Fingers must not reach the place where a mixer's pinion meets the ring gear on the drum. This is the front half of the shield; a mirrored half meets it on the plane y = 0.

Datum: x out from the drum's axis, z up from the tilt axis.

- The ring and its rim turn at up to 360 mm radius, z 25 to 53, and shift up to 10 mm along y under load. Below it, the drum's wall stands at 321 mm and its screw heads sweep out to 329 mm.
- The pinion reaches 34.5 mm from the tilt axis, x 338 to 375.
- The yoke's flat end, 8 mm thick and 57.4 mm wide, x 388 to 396, passes out below. A 48 mm collar goes out behind.
- 3 mm lugs on y = 0 take M4 screws at (372, 61), (390, 61) and (342, −98).
- A fixed post stands at x = 405.
- Cover the ring at least 200 mm to the side.
- Sun, cement, knocks; 2,000 a year.

The shield has to follow a drum, a yoke and a shaft housing at once, and take knocks without denting into the gear. Injection-moulded black PP does that in one piece, and cement comes off it easily.

The wall is 2.5 mm. Every outer face but the short tabs' edges leans away from the parting plane, so the half draws straight off its core.

Towards the rim I leave 4.5 mm at the mesh. The cut-out is stretched 5 mm along y, which widens the gap to about 7.7 mm at the wing's tip. The rim's 10 mm shift closes only some 6.2 mm there. The wing reaches 232 mm to the side.

Below the ring, an edge at 332 mm radius would clear the screw heads by 3 mm, but leave an 11 mm slot along the drum's wall, only some 75 mm from the mesh. ISO 13857 asks for 100 mm behind a slot that wide. So the floor passes above the heads, which turn at z −74 to −58: it lies at z −52 on the parting plane and rises towards the wing. Its edge follows the wall with the same 4.5 mm and the same stretch as at the rim. Only the lower tab, which hangs down beside the heads, stops at 332 mm.

Where the edge is nearest to the mesh, some 72 mm, the slot is about 5 mm, and 10 mm of distance would do. If the drum shifts 10 mm away, the slot reaches 8, 10 and 12 mm at y = −74, −118 and −162. The mesh is 82, 113 and 155 mm from there, and ISO 13857 asks for 80, 100 and 120 mm beyond those widths. If the drum shifts 10 mm the other way, 1 mm is left at the wing's tip.

The back stands at x = 401.5, 3.5 mm from the post. It is open for the collar, and the underside is open for the yoke. The collar's opening is 50 mm, as the collar's own 48 mm would leave no room for paint or for a weld slightly out of place.

At the screws, 2 mm tabs lie against the lugs, so both halves clamp on steel.

CAD program (CadQuery, mm):

```python
"""Front guard."""

from math import pi, radians, tan
import cadquery as cq


def tand(a): return tan(radians(a))


YOKE_D = 38
YOKE_WALL = 4
FLAT_X = 396
FLAT_W = pi * (YOKE_D - YOKE_WALL) / 2 + YOKE_WALL
COLLAR_D = 48
DRUM_R = 321
SHELL_T = 1.5
LIP_R = 358.5
GUARD_T, GUARD_BACK, GUARD_TOP, GUARD_WING, GUARD_TAB, GUARD_GAP, LUG_T = 2.5, 401.5, 52, 232, 3.5, 4.5, 3
GUARD_TIP, DRUM_SAG = 281, 5  # the wings stand off further than the middle, as a loaded drum sags toward them
GUARD_SCREWS = [(372, 61), (390, 61), (342, -98)]

FLAT_IN = FLAT_X - 2 * YOKE_WALL


def half_space(origin, normal, inset=0):
    """A block large enough to hold all of the part that lies on the normal's side of a plane."""
    return (
        cq.Workplane(cq.Plane(origin=origin, normal=normal))
        .workplane(offset=inset)
        .rect(2000, 2000)
        .extrude(1000)
    )


def guard_body(inset):
    """The front half's outside, or with an inset its room; every face leans away from the parting at y = 0."""
    profile = (
        cq.Workplane("XY", origin=(0, 0, -100))
        .moveTo(GUARD_TIP, -GUARD_WING - 10)
        .lineTo(200, -GUARD_WING - 10)
        .lineTo(200, 10)
        .lineTo(GUARD_BACK + 0.2, 10)
        .lineTo(GUARD_BACK - 0.8, -37)
        .lineTo(386, -41)
        .radiusArc((GUARD_TIP, -GUARD_WING - 10), 400)
        .close()
    )
    if inset:
        profile = profile.offset2D(-inset, "intersection")
    return (
        profile.extrude(200)
        .intersect(half_space((0, 0, GUARD_TOP), (0, tand(1), -1), inset))
        .intersect(half_space((0, 0, -52), (0, 0.2, 1), inset))  # the floor passes above the drum's screw heads
        .intersect(half_space((0, -GUARD_WING, 0), (0, 1, 0)))
    )


def guard_room():
    """All that the guard keeps clear of: drum, ring gear, pinion, the yoke's flat and lugs, the collar and its screws."""
    wall_d = 2 * (DRUM_R + GUARD_GAP)
    drum = cq.Workplane("XY", origin=(0, 0, 12)).slot2D(2 * DRUM_SAG + wall_d, wall_d, 90).extrude(-142)
    heads = cq.Workplane("XY", origin=(0, 0, -54)).circle(332).extrude(-80)  # the drum's screw heads, beside the lower tab
    lip_d = 2 * (LIP_R + SHELL_T + GUARD_GAP)
    lip = cq.Workplane("XY", origin=(0, 0, 12)).slot2D(2 * DRUM_SAG + lip_d, lip_d, 90).extrude(78)
    upper_lug = (
        cq.Workplane("XZ")
        .polyline([(355, 30), (FLAT_X + 1, 30), (FLAT_X + 1, 75), (355, 75)])
        .close()
        .extrude(LUG_T / 2)
    )
    lower_lug = (
        cq.Workplane("XZ")
        .polyline([(320, -115), (FLAT_IN, -115), (FLAT_IN, -40), (320, -40)])
        .close()
        .extrude(LUG_T / 2)
    )
    flat = (
        cq.Workplane("XZ")
        .center(FLAT_X - YOKE_WALL, -50)
        .rect(2 * YOKE_WALL + 2, 30)
        .extrude(FLAT_W / 2 + 0.5, taper=1)
    )
    collar = cq.Workplane("YZ", origin=(GUARD_BACK, 0, 0)).circle(COLLAR_D / 2 + 1).extrude(5, both=True)  # with room for paint and weld
    screws = cq.Workplane("XZ").pushPoints(GUARD_SCREWS).circle(2.25).extrude(GUARD_TAB, both=True)
    return (
        guard_body(GUARD_T)
        .union(drum)
        .union(heads)
        .union(lip)
        .union(upper_lug)
        .union(lower_lug)
        .union(flat)
        .union(collar)
        .union(screws)
    )


upper_tab = (
    cq.Workplane("XZ")
    .polyline([(360, 48), (399, 48), (399, 70), (360, 70)])
    .close()
    .extrude(GUARD_TAB)
)
lower_tab = (
    cq.Workplane("XZ")
    .polyline([(325, -110), (352, -110), (354, -84), (384, -50), (325, -50)])
    .close()
    .extrude(GUARD_TAB)
)

result = (
    guard_body(0)
    .union(upper_tab)
    .union(lower_tab)
    .intersect(half_space((0, 0, 0), (0, -1, 0)))
    .cut(guard_room())
)
```
